The fastest wheel of a micro servo's gear train takes the drive from the motor and passes it to a small brass pinion on the same axis.

- Motor pinion: 10 teeth, module 0.2, 20 degrees, shifted out by 0.5 module, 5.7 mm away; 24,000 rpm. Reduction 4.7:1.
- The brass pinion on this axis enters from above. Its nine module 0.3 teeth end in stubs 3.0 mm across, and it must turn with the wheel at up to 9 mN·m.
- Axial room: from a plate at z = 0 to another wheel at z = 1.3. The motor pinion's teeth reach from −0.1 to 1.2. The gears float by up to 0.2 mm.
- A hub 2.1 mm across turns 6.0 mm away on the other side and must not be touched.
- The maker's finest hob cuts module 0.3.
- 60,000 a year.

No hob here cuts module 0.2, so the teeth have to come from a mould. The load allows it: 9 mN·m at 4.7 mm radius is about 2 N. Acetal runs smoothly on a metal pinion at this speed.

The wheel has 47 teeth and a 0.8 mm face. The teeth are shifted in by half a module to match the motor pinion, which also leaves 0.15 mm to the neighbouring hub. They are moulded a further 0.02 mm in, because the press fit spreads the rim by about that much.

The bore is a 2.4 mm round with nine grooves, 2.9 mm across. The pinion's stubs fill the grooves with 0.1 mm of press, so form carries the torque and the press only holds the two together. A cone at the upper mouth leads the stubs in. Three dimples underneath, 0.15 mm deep, keep the gate scars off the plate.

The model, in CadQuery:

```python
"""First wheel, with z = 0 at its underside, which runs 0.2 mm above the plate."""

import math
import cadquery as cq

STAGES = [(0.2, 10, 47, 0.8), (0.3, 9, 31, 0.9), (0.3, 9, 31, 1.3), (0.3, 9, 31, 2.1)]
PRESSURE_ANGLE, SHIFT, BACKLASH = 20, 0.5, 0.012  # pinions are shifted out and wheels in; backlash of each gear
PINION_ADDENDUM, MOULDED_BACKLASH = 0.9, 0.03  # the pinions' tips are shortened
STUB_D, SPLINE_PILOT_D = 2.9, 2.4  # each wheel is splined for stubs of its pinion's teeth, which carry the torque
PRESS_GROWTH = 0.02  # the acetal wheel's teeth are moulded so much further in, as the press spreads its rim
EDGE_BREAK = 0.1
GATE_R, GATES, DIMPLE_D, DIMPLE_DEPTH = 2.8, 3, 1.4, 0.15  # dimples keep the gates' scars off the plate
HORN_ANGLE = -96
OUTPUT_ANGLE = HORN_ANGLE - 90  # turn of the train's last gear; only the last pinion's angle depends on it


def polar(radius, angle):
    return radius * math.cos(angle), radius * math.sin(angle)


def tip_diameter(module, teeth, shift):
    return module * (teeth + 2 * (PINION_ADDENDUM if shift > 0 else 1) + 2 * shift)


def gear_outline(module, teeth, shift, backlash=BACKLASH):
    """Involute spur teeth with round roots, one tooth on +x."""
    alpha, pitch_r = math.radians(PRESSURE_ANGLE), module * teeth / 2
    base_r, tip_r = pitch_r * math.cos(alpha), tip_diameter(module, teeth, shift) / 2
    root_r = pitch_r - module * (1.25 - shift)
    foot_r = root_r + 0.2 * module
    start_r = max(base_r, foot_r)

    def half_angle(r):
        at = math.acos(min(base_r / r, 1))
        return (math.pi / 2 + 2 * shift * math.tan(alpha) - backlash / module) / teeth + math.tan(alpha) - alpha - math.tan(at) + at

    radii = [foot_r, start_r + 0.4 * (tip_r - start_r), tip_r]
    step = 2 * math.pi / teeth
    outline = cq.Workplane("XY").moveTo(*polar(foot_r, -half_angle(foot_r)))
    for centre in (k * step for k in range(teeth)):
        rising, falling = ([polar(r, centre + side * half_angle(r)) for r in radii] for side in (-1, 1))
        outline = (
            outline.threePointArc(rising[1], rising[2])
            .threePointArc(polar(tip_r, centre), falling[2])
            .threePointArc(falling[1], falling[0])
            .threePointArc(polar(root_r, centre + step / 2), polar(foot_r, centre + step - half_angle(foot_r)))
        )
    return outline.close()


def stub_socket(stage):
    """The bore of that stage's wheel: a round pilot, and a groove for each stub of its pinion."""
    face = STAGES[stage][3]
    return (
        gear_outline(*STAGES[stage + 1][:2], SHIFT)
        .extrude(face)
        .rotate((0, 0, 0), (0, 0, 1), PINION_ANGLES[stage + 1])
        .intersect(cq.Workplane("XY").circle(STUB_D / 2).extrude(face))
        .union(cq.Workplane("XY").circle(SPLINE_PILOT_D / 2).extrude(face))
    )


def wheel(stage, backlash=BACKLASH, growth=0.0):
    module, _, teeth, face = STAGES[stage]
    mouth_r = STUB_D / 2 + EDGE_BREAK
    mouth = cq.Solid.makeCone(mouth_r - face / 2, mouth_r, face / 2, pnt=cq.Vector(0, 0, face / 2))
    return (
        gear_outline(module, teeth, -SHIFT - growth / module, backlash)
        .extrude(face)
        .cut(stub_socket(stage))
        .cut(cq.Workplane(obj=mouth))
    )


def meshed(angle, teeth, mate_teeth, toward):
    """The turn of a gear whose mate is turned by angle and sees it in the direction toward."""
    return toward + 180 + 180 / mate_teeth - (angle - toward) * teeth / mate_teeth


PINION_ANGLES = [meshed(0, STAGES[0][2], STAGES[0][1], 0), meshed(0, STAGES[1][2], STAGES[1][1], 0),
                 meshed(0, STAGES[2][2], STAGES[2][1], 180), meshed(OUTPUT_ANGLE, STAGES[3][2], STAGES[3][1], 0)]

dimple = cq.Solid.makeCone(DIMPLE_D / 2, DIMPLE_D / 2 - DIMPLE_DEPTH, DIMPLE_DEPTH)
dimples = cq.Workplane("XY").polarArray(GATE_R, 0, 360, GATES).eachpoint(lambda loc: dimple.moved(loc))

result = wheel(0, MOULDED_BACKLASH, PRESS_GROWTH).cut(dimples)
```
